Cold nitrogen at 1 bar reaches a Venus lander's hull through this line before release. Radii are from the centre line and heights above the ground. The lower end is welded to a 50 mm ferrule at radius 557, height 761, and leaves it outward at 18 degrees above horizontal. The upper end points straight up at radius 857, height 1,190, where a flange with an M50 x 1 thread screws on. On the way up it passes a 54 mm hole in the brake disc, at height 1,143, inside a 53 mm wear sleeve. The gas then goes on through a 25 mm bore. The line sees 170 g cold and 490 °C later, but with gas inside and out by then. Four a year are needed.

The ends fix a 50 mm outside diameter. I choose a 2 mm wall: the M50 x 1 thread cuts about 0.6 mm deep and still leaves 1.4 mm. The 46 mm bore is far wider than the 25 mm passage that follows, so the pipe adds little resistance.

The line must turn 72 degrees from ferrule to flange. One elbow straight below the disc's hole would do it, but two bends, of 32 and 40 degrees, cut the corner and shorten the run from about 630 to 555 mm. Both have a centre-line radius of 100 mm, twice the diameter, so the tube is bent over a mandrel to keep it round.

Nearly 90 mm stays straight at the top, for the thread and for the sleeve to slide on. Titanium grade 2 bends cold and welds to the ferrule.

The part in CadQuery (millimetres):

```python
"""Cooling pipe."""

from math import cos, radians, sin, tan
import cadquery as cq

CENTRE_Z = 580
NOZZLE_RING = (42, 2.85, 2)
PIPE_TILT = 72
PIPE_D = 50
PIPE_WALL = 2
PIPE_BEND = 100
PIPE_KNEE, PIPE_R, PIPE_ELBOW_Z, PIPE_TOP = 652, 857, 1066, 1190
NOZZLE_THREAD = 36
NOZZLE_AT = 385
UNION_THREAD = 56
UNION_RING = (52, 3.35, 2)
# steps of (diameter, z where it ends)
NOZZLE = [(NOZZLE_THREAD, 16), (33.5, 20), (NOZZLE_THREAD, 20 + NOZZLE_RING[2]), (44, 131), (59, 159), (53.5, 163), (UNION_THREAD, 175)]
FERRULE = [(54, 5), (PIPE_D, 24)]
FERRULE_AT = NOZZLE_AT + NOZZLE[-1][1] + UNION_RING[2]
PIPE_FROM = FERRULE_AT + FERRULE[-1][1]
PIPE_LINE = [(s * sin(radians(PIPE_TILT)), CENTRE_Z + s * cos(radians(PIPE_TILT))) for s in (PIPE_FROM, PIPE_KNEE)] + [(PIPE_R, PIPE_ELBOW_Z), (PIPE_R, PIPE_TOP)]


def bend(before, corner, after):
    """The two ends of the pipe's bend at a corner."""
    corner = cq.Vector(*corner)
    u = (cq.Vector(*before) - corner).normalized()
    v = (cq.Vector(*after) - corner).normalized()
    reach = PIPE_BEND / tan(u.getAngle(v) / 2)
    return [(p.x, p.y) for p in (corner + u * reach, corner + v * reach)]


start, knee, elbow, top = PIPE_LINE
elbow_from, elbow_to = bend(top, elbow, knee)
knee_from, knee_to = bend(elbow, knee, start)

path = (
    cq.Workplane("XZ")
    .moveTo(*top)
    .lineTo(*elbow_from)
    .tangentArcPoint(elbow_to, relative=False)
    .lineTo(*knee_from)
    .tangentArcPoint(knee_to, relative=False)
    .lineTo(*start)
    .wire()
)

pipe = (
    cq.Workplane("XY", origin=(PIPE_R, 0, PIPE_TOP))
    .circle(PIPE_D / 2)
    .circle(PIPE_D / 2 - PIPE_WALL)
    .sweep(path)
)

result = pipe
```
